A robot's base axis turns a full circle. Near each end a turning pin pushes a sliding dog until the dog stops. This part guides the dog, stops it and passes the blow to the iron base.

- Datum: the centre of a raised land on the base. The dog slides along y.
- Land 167.9 long, with a step 10 deep at each end. M12 threads, 26 deep, in the steps at (±12.5, ±97).
- Dog: foot 32 wide, 44 long, 18 high, resting on the land; above it a tooth 20 wide and 44 long, up to 68.
- A buffer 16 across and 10 long on each end of the foot must touch at 52 mm of travel, and the tooth must stop dead at 55.
- The pin sweeps past 54 above the land.
- 29 kN in normal contact, 150 kN in an overrun. The screws must not take the blow.
- An 8 mm gauge pin enters from above at (18, 40).
- Free ground: 56 × 250, centred on the datum, between the connector box and the base's drum. 300 a year.

The 150 kN blow sets the material. The tooth strikes the end of its slot on a flat about 9.4 wide between the corner reliefs and 32 high, so the pressure is 150,000 / 300 = 500 MPa. Tempered 42CrMo4 yields above 650 at this thickness. It is bought tempered and milled as it is, so nothing distorts afterwards.

The block is 50 × 220 and 50 high, 4 mm under the pin. Two feet reach 10 mm down and straddle the land with 0.08 mm of play. A foot pushes the land directly, and the screws only hold the block down. Between the feet it clears the land by 0.4, so it cannot rock.

From below, a way 32.6 wide and 168 long guides the dog's foot and stops the buffers at 52 mm. From above, a slot 20.6 × 154 stops the tooth at 55. Corner reliefs of 8 mm let the square tooth seat.

Four M12 × 70 heads are sunk 13 mm. An 8 mm reamed hole takes the gauge pin.

CAD program (CadQuery, mm):

```python
"""Stop holder."""

import cadquery as cq

CLEARANCE = {3: 3.4, 4: 4.5, 5: 5.5, 6: 6.6, 8: 9, 10: 11, 12: 13.5, 16: 17.5, 20: 22}
ZERO_PIN = 8
HOLDER, HOLDER_FEET = (50, 220, 50), 10  # its feet straddle a land on the base, which takes the blow off the screws
HOLDER_RELIEF = 0.4  # over the land, so that only the feet bear
DOG_WIDE = 32
DOG_LONG = 44
DOG_FOOT = 18
DOG_TOOTH = 20
DOG_PLAY = 0.3
DOG_TRAVEL = 52
BUFFER_LONG = 10
BUFFER_SQUEEZE = 3
HOLDER_GAP, HOLDER_SLOT = (DOG_LONG + 2 * (DOG_TRAVEL + end) for end in (BUFFER_LONG, BUFFER_SQUEEZE))
HOLDER_BOLT_Z = 37
J1_ZERO = (18, 40, HOLDER[2])


def block(wide, long, bottom, top):
    """A block centred on the z axis, between two heights."""
    return cq.Workplane("XY", origin=(0, 0, bottom)).box(wide, long, top - bottom, centered=(True, True, False))


holder = block(HOLDER[0], HOLDER[1], -HOLDER_FEET, HOLDER[2])

# Gap between the feet
holder = holder.cut(block(HOLDER[0] + 26, HOLDER_GAP, -HOLDER_FEET - 0.5, HOLDER_RELIEF))

# Dog's way
holder = holder.cut(
    block(DOG_WIDE + 2 * DOG_PLAY, HOLDER_GAP, -0.5, DOG_FOOT + DOG_PLAY).edges("|Z").fillet(5.5)
)

# Tooth slot
holder = holder.cut(
    block(DOG_TOOTH + 2 * DOG_PLAY, HOLDER_SLOT, DOG_FOOT, HOLDER[2] + 0.5).edges("|Z").fillet(5.5)
)

# Corner reliefs
holder = holder.cut(
    cq.Workplane("XY", origin=(0, 0, DOG_FOOT - 0.5))
    .rarray(DOG_TOOTH + 2 * DOG_PLAY - 5, HOLDER_SLOT - 5, 2, 2)
    .circle(8 / 2)
    .extrude(HOLDER[2] - DOG_FOOT + 1.5)
)

# Screw holes and counterbores
holder = (
    holder.faces(">Z")
    .workplane(origin=(0, 0, HOLDER[2]))
    .rarray(25, 194, 2, 2)
    .cboreHole(CLEARANCE[12], 20, HOLDER[2] - HOLDER_BOLT_Z)
)

# Zero pin hole, drilled and then reamed
holder = holder.faces(">Z").workplane(origin=J1_ZERO).hole(ZERO_PIN - 0.2, 10 + 1)
holder = holder.faces(">Z").workplane(origin=J1_ZERO).hole(ZERO_PIN, 10)

result = holder
```
